A row of five magnet blocks, together 160 x 70 mm, holds the front of a climbing robot to a ship's side, and needs a back plate to be glued to and hung by. The row pulls toward the hull with 3 kN. From the row's middle, two M8 bolts come down from above at 22 mm to either side along the row, and reach 6.5 mm past the plate's upper face. Plate and blocks go into a sheet-metal can, 162 x 72 mm inside, whose long walls are held by M4 screws at 62 mm to either side of the middle. The can is then filled with resin; sea water surrounds it. 200 plates are needed yearly.

The plate should be magnetic, so that it also closes the stray flux behind the blocks. I cut it by laser from S235, 160 x 71.5 x 8 mm, and zinc plate it; the resin does the rest against rust. A plate of the can's full 72 mm would have no play to go in: laser and bending may each stray by 0.2 mm, and the zinc adds about 0.02 mm, which makes 0.42 mm. So the plate is 0.5 mm narrower than the can, and the M4 screws pull the thin walls in over the 0.25 mm on each side, onto solid steel. Lengthwise, 1 mm stays free at each end for resin.

The bolts screw straight into two M8 threads, as there is no room for nuts between plate and magnets. Beyond each bolt 58 mm of plate overhang with 1.1 kN on them. That bends the section at the bolt hole with about 45 MPa, so strength doesn't set the thickness. The threads do: 8 mm take the bolts' 6.5 mm of reach, and leave 2 mm of steel on either side of the M4 threads in the edges.

The model, in build123d:

```python
"""Front yoke."""

import math
from build123d import *

COARSE = {3: 0.5, 4: 0.7, 5: 0.8, 6: 1, 8: 1.25, 10: 1.5, 12: 1.75}


def grid(x, y, about=(0, 0)):
    return [(about[0] + i * x, about[1] + k * y) for i, k in ((-1, -1), (1, -1), (1, 1), (-1, 1))]


AIR_GAP, POLES, POLE_W, BRIDGE_W = 8.5, 3, 40, 20
YOKE_W = POLES * POLE_W + (POLES - 1) * BRIDGE_W
YOKE_T = 8
GUARD_SCREW_X = 62
GUARD_THREAD = 9
RESIN_ROUND = 1
CAN_PLAY = 0.5  # between the can's long walls: laser and bending may each stray by 0.2, and the zinc adds 0.02
FRONT_MAGNET = dict(length=70, height=30, gap=AIR_GAP, bolts=[(-22, 0), (22, 0)])
AHEAD = Vector(0, 1, 0)
UP = Vector(0, 0, 1)


def at(point, z=UP, x=None):
    return Plane(origin=point, x_dir=x, z_dir=z).location


def tap_drill(d, pitch=None):
    return round(d - (pitch or COARSE[d]), 1)


def drill_depth(d, depth, pitch=None):
    return depth + 1.6 * (pitch or COARSE[d])


def turned(outside, inside=None):
    """The half section between two contours, to be revolved about z."""
    with BuildSketch(Plane.XZ) as section:
        Polygon(*outside, *(inside[::-1] if inside else [(0, outside[-1][1]), (0, outside[0][1])]), align=None)
    return section.sketch


def tapped(d, depth, pitch=None):
    """A blind thread, with the drilled hole below it, as a solid to be cut away."""
    core, deep = tap_drill(d, pitch), drill_depth(d, depth, pitch)
    contour = [(0, -deep - 0.3 * core), (core / 2, -deep), (core / 2, -depth), (d / 2, -depth), (d / 2, 0)]
    return Solid.revolve(turned(contour, [(0, 0)]).face(), 360, Axis.Z)


def yoke_length(unit):
    return unit["length"] + 2 * RESIN_ROUND - CAN_PLAY


def magnet_yoke_flat(unit):
    with BuildSketch() as flat:
        RectangleRounded(YOKE_W, yoke_length(unit), 2)
    return flat.sketch


def guard_screws(unit, under=0):
    """under: the height of the yoke's underside."""
    return [at((x, y, under + YOKE_T / 2), AHEAD * math.copysign(1, y)) for x, y in grid(GUARD_SCREW_X, yoke_length(unit) / 2)]


unit = FRONT_MAGNET

with BuildPart() as yoke:
    extrude(magnet_yoke_flat(unit), YOKE_T)
    with Locations(*unit["bolts"]):
        Hole(8 / 2)  # M8
    with Locations(*guard_screws(unit)):
        add(tapped(4, GUARD_THREAD), mode=Mode.SUBTRACT)

result = yoke.part
```
